Outer case of a robot joint actuator, 1,000 a year, for dry halls. Heights z run rearward from the output face.

- Front plate: spigot 117.9 mm, z 3 to 7.5; ten M2 screws on a 113 mm circle from 0°; two 2 mm dowels on 113.5 mm at 18° and 162°. It brings in 50 N m.
- Rotor: 108 mm across, up to z 31.3, and its 14 mm middle up to z 32.9. Its rear bearing, 13 × 5 mm, lies at z 33 to 38; an 8 mm magnet holder passes out behind.
- Host, at z 40: ten M4 on 106 mm from 0°.
- Driver cover, at z 40: bore 69.5 mm, flat at y -27.9, four M2.5 on 64 mm at 45°.
- Board posts: M2 at (±17, -16) and (±22.5, 14), seated at z 40.
- Lead guard: 22.2 mm wide, 23.4 mm over its feet (up to z 9.5), out to y 57.8, up to z 38; its 21.2 × 7.6 mm head passes rearward at y 27.2; screws at (±7, 20).

Spigot bore, rotor room and bearing seat must share one axis, so I turn them from 6061 bar in one chucking, then mill and tap.

The rotor room is 109 mm, 0.5 mm clear all round. Outside it, a 120 mm body leaves 5.5 mm of wall and a 4.5 mm seat for the plate. The dowel holes sit midway across that seat, which leaves 1.2 mm of metal toward the rotor.

The rear wall is 5 mm, but 8 mm under the host's screws. That gives 6 mm of M4 thread in blind holes, whose closed floor keeps screws and dirt off the rotor. A 20 mm boss reaches forward to z 33 to hold the bearing's full width.

A ring 2 mm high centres the cover, with a flat to match. A 24 mm wide pocket takes the lead guard up the wall and under the rear face, leaving 2 mm of metal under that face and at least 1.6 mm in the wall; a slot lets its head through. Black anodising finishes it, with the bearing seat and the dowel holes masked: a 0.01 mm layer, half of it growth, would take the seat's whole 0.01 mm of play.

CAD program (CadQuery, mm):

```python
"""Housing."""

from math import cos, hypot, radians, sin, sqrt
import cadquery as cq

LEAD = 0.3  # lead-in chamfer of seats and spigots
BEARING_SLIP = 0.01
PLAY = 0.1
PIN_SLIP = 0.02
PITCH = {2: 0.4, 2.5: 0.45, 3: 0.5, 4: 0.7, 5: 0.8}  # ISO metric coarse
CLEAR = {2: 2.2, 2.2: 2.4, 2.5: 2.7, 3: 3.4, 4: 4.5}
SINK = {2.2: 4.2, 2.5: 4.9, 3: 5.7}
BODY_D, BODY_H, REAR_EDGE_R = 120, 37, 1
Z_FRONT = 3  # the front face, 3 behind the output face
Z_REAR = Z_FRONT + BODY_H
MOUNT_M, MOUNT_N, MOUNT_PCD = 4, 10, 106
MOUNT_THREAD = 6  # blind, with a flat floor that keeps screws and dirt off the rotor
CAVITY_D, Z_RIM, RIM_D, Z_WALL = 109, 32, 96, 35  # rotor room, thick rim and thinner rear wall
HUB_BOSS_D, SHAFT_HOLE_D = 20, 10  # boss of the rear bearing
REGISTER_D, REGISTER_BORE, REGISTER_H, REGISTER_FLAT, REGISTER_R = 69.5, 52, 2, 27.7, 4
WAY_W, WAY_R, WAY_Y0, WAY_Y1, Z_WAY = 24, 5.5, 15, 58, 38  # room for the lead guard, up the wall and under the rear wall
PLATE_D = 118
Z_FLOOR = 7.5
RIM_SCREW_M = 2
RIM_SCREW_N = 10
RIM_SCREW_PCD = 113
RIM_THREAD = 6.5
CASE_PIN_D, CASE_PIN_L, CASE_PIN_PCD, CASE_PIN_ANGLES = 2, 8, 113.5, (18, 162)  # two dowels centre the rear bearing; the housing fits one way only
BALL_D = 13
BALL_W = 5
Z_REAR_BALL = 33
Z_SEAT = Z_REAR_BALL + BALL_W
COVER_M = 2.5
COVER_PCD = 64
BOARD_M = 2
STANDOFFS = [(-17, -16), (17, -16), (-22.5, 14), (22.5, 14)]  # the board posts
STANDOFF_SEAT_D = 7.5
HEAD_Y = 27.3
HEAD_SIZE = (21.2, 7.8)
HEAD_R = 1.5
HEAD_PLAY = 0.15
GUARD_M = 2.2
HEAD_SCREW_AT = (7, 20)


def polar(r, angle):
    return r * cos(radians(angle)), r * sin(radians(angle))


def circle_of(r, count, start=0):
    return [polar(r, start + k * 360 / count) for k in range(count)]


def chamfered(profile):
    """The (diameter, z) corners of a turned profile; a third number chamfers that corner."""
    points = []
    for k, (d, z, *edge) in enumerate(profile):
        if not edge:
            points.append((d, z))
            continue
        for near in (profile[k - 1], profile[(k + 1) % len(profile)]):
            share = edge[0] / hypot((near[0] - d) / 2, near[1] - z)
            points.append((d + (near[0] - d) * share, z + (near[1] - z) * share))
    return points


def turned(profile):
    """A turned piece, its half section revolved about z."""
    points = [(d / 2, z) for d, z in chamfered(profile)]
    return cq.Workplane("XZ").polyline(points).close().revolve(360, (0, 0, 0), (0, 1, 0))


def drilled(d, depth):
    """A blind hole with the drill's point, from z = 0 upward."""
    return turned([(0, 0), (d, 0), (d, depth), (0, depth + 0.3 * d)]).val()


def core_depth(m, thread):
    return round(thread + 1.5 * PITCH[m] + 0.1, 1)


def tapped(m, thread, point=0.3):
    """A blind tapped hole, from z = 0 upward; point is the drill's, as a share of its diameter."""
    core, depth = m - PITCH[m], core_depth(m, thread)
    return turned([(0, 0), (m, 0), (m, thread), (core, thread), (core, depth), (0, depth + point * core)]).val()


MOUNT_HOLES = circle_of(MOUNT_PCD / 2, MOUNT_N)
RIM_SCREWS = circle_of(RIM_SCREW_PCD / 2, RIM_SCREW_N)
CASE_PINS = [polar(CASE_PIN_PCD / 2, angle) for angle in CASE_PIN_ANGLES]
COVER_SCREWS = circle_of(COVER_PCD / 2, 4, 45)
HEAD_SCREWS = [(-HEAD_SCREW_AT[0], HEAD_SCREW_AT[1]), HEAD_SCREW_AT]
Z_REGISTER = Z_REAR + REGISTER_H
CASE_PIN_DEPTH = CASE_PIN_L / 2
HOUSING_INSIDE = [(PLATE_D, Z_FRONT, LEAD), (PLATE_D, Z_FLOOR), (CAVITY_D, Z_FLOOR, LEAD), (CAVITY_D, Z_RIM), (RIM_D, Z_RIM), (RIM_D, Z_REAR_BALL),
                  (BALL_D + BEARING_SLIP, Z_REAR_BALL, LEAD), (BALL_D + BEARING_SLIP, Z_SEAT), (SHAFT_HOLE_D, Z_SEAT)]
HOUSING_TOP = [(SHAFT_HOLE_D, Z_REAR), (REGISTER_BORE, Z_REAR), (REGISTER_BORE, Z_REGISTER, LEAD), (REGISTER_D - PLAY, Z_REGISTER, LEAD), (REGISTER_D - PLAY, Z_REAR)]
HOUSING = HOUSING_INSIDE + HOUSING_TOP + [(BODY_D, Z_REAR), (BODY_D, Z_FRONT, LEAD)]


def level(z):
    return cq.Workplane("XY", origin=(0, 0, z))


def lead_way(width, y0, y1, corner, z0, z1):
    return level(z0).center(0, (y0 + y1) / 2).rect(width, y1 - y0).extrude(z1 - z0).edges("|Z").fillet(corner)


def head_slot():
    """The slot in the rear wall that takes the lead guard's head."""
    return lead_way(HEAD_SIZE[0] + 2 * HEAD_PLAY, HEAD_Y - HEAD_SIZE[1] / 2 - HEAD_PLAY, HEAD_Y + HEAD_SIZE[1] / 2 + HEAD_PLAY, HEAD_R + HEAD_PLAY, Z_WAY, Z_REGISTER)


REGISTER_CORNER = (sqrt(((REGISTER_D - PLAY) / 2 - REGISTER_R) ** 2 - (REGISTER_FLAT - REGISTER_R) ** 2), REGISTER_R - REGISTER_FLAT)  # centre of the radius at the flat's end

housing = turned(HOUSING)
housing = housing.edges(cq.selectors.RadiusNthSelector(-1)).edges(">Z").fillet(REAR_EDGE_R)

# flat of the register, with round ends
x, y = REGISTER_CORNER
flat = level(Z_REAR).polyline([(-x, y), (-2 * x, 2 * y), (2 * x, 2 * y), (x, y)]).close().extrude(REGISTER_H)
flat = flat.cut(level(Z_REAR).center(0, y).slot2D(2 * x + 2 * REGISTER_R, 2 * REGISTER_R).extrude(REGISTER_H))
housing = housing.cut(flat)

# thinner rear wall
housing = housing.cut(level(Z_REAR_BALL).circle(RIM_D / 2).circle(HUB_BOSS_D / 2).extrude(Z_WALL - Z_REAR_BALL))

# lead way
housing = housing.cut(lead_way(WAY_W, WAY_Y0, WAY_Y1, WAY_R, Z_FLOOR, Z_WAY))
housing = housing.cut(head_slot())

# holes from the rear
housing = (
    housing.copyWorkplane(level(Z_REAR))
    .pushPoints(MOUNT_HOLES)
    .cskHole(MOUNT_M, MOUNT_M + 0.4, 90, MOUNT_THREAD)
    .copyWorkplane(level(Z_REAR))
    .pushPoints(MOUNT_HOLES)
    .hole(MOUNT_M - PITCH[MOUNT_M], core_depth(MOUNT_M, MOUNT_THREAD))
    .copyWorkplane(level(Z_REAR))
    .pushPoints(HEAD_SCREWS)
    .cskHole(CLEAR[GUARD_M], SINK[GUARD_M], 90, Z_REAR - Z_WAY)
    .copyWorkplane(level(Z_REGISTER))
    .pushPoints(COVER_SCREWS)
    .hole(COVER_M, Z_REGISTER - Z_WALL)
    .copyWorkplane(level(Z_REGISTER))
    .pushPoints(STANDOFFS)
    .cboreHole(BOARD_M, STANDOFF_SEAT_D, REGISTER_H, Z_REGISTER - Z_WALL)
)

# holes from the front
rim_hole = tapped(RIM_SCREW_M, RIM_THREAD)
pin_hole = drilled(CASE_PIN_D + PIN_SLIP, CASE_PIN_DEPTH + 1)
housing = (
    housing.copyWorkplane(level(Z_FLOOR))
    .pushPoints(RIM_SCREWS)
    .cutEach(lambda loc: rim_hole.moved(loc), True)
    .copyWorkplane(level(Z_FLOOR))
    .pushPoints(CASE_PINS)
    .cutEach(lambda loc: pin_hole.moved(loc), True)
)

result = housing
```
